Three square windows, each 100 x 100 mm, let a fitter reach cable clamps inside a robot's column, where a counterweight runs up and down. Each needs a cover that keeps hands and dust out and comes off with ordinary tools; the flat wall round the window has four M6 threads, 130 mm apart across and 120 mm apart in height, centred on it. The cover carries no load but a knock, and 360 are needed a year.

With no load to carry, a flat sheet is enough. I laser-cut it from 2 mm S235, 150 x 140 mm, so it overlaps the window by 25 mm at the sides and 20 mm above and below. That puts 10 mm of sheet outside each screw's centre.

The four holes are 6.6 mm for M6 button heads. The corners are rounded to 6 mm and the piece is tumbled before painting, because a fitter holds it by its edges. There is no gasket: the flat overlap keeps out hands and most of the dust.

The model, in CadQuery:

```python
"""Hatch."""

import cadquery as cq

clear = {4: 4.5, 5: 5.5, 6: 6.6, 8: 9, 10: 11, 12: 13.5, 16: 17.5}  # clearance holes, ISO 273
cover_t = 2
hatch_w = 150
hatch_h = 140
hatch_screws = (130, 120)

result = (
    cq.Workplane("XY")
    .rect(hatch_w, hatch_h)
    .extrude(cover_t)
    .edges("|Z")
    .fillet(6)
    .faces(">Z")
    .workplane(origin=(0, 0, cover_t))
    .rarray(*hatch_screws, 2, 2)
    .hole(clear[6])
)
```
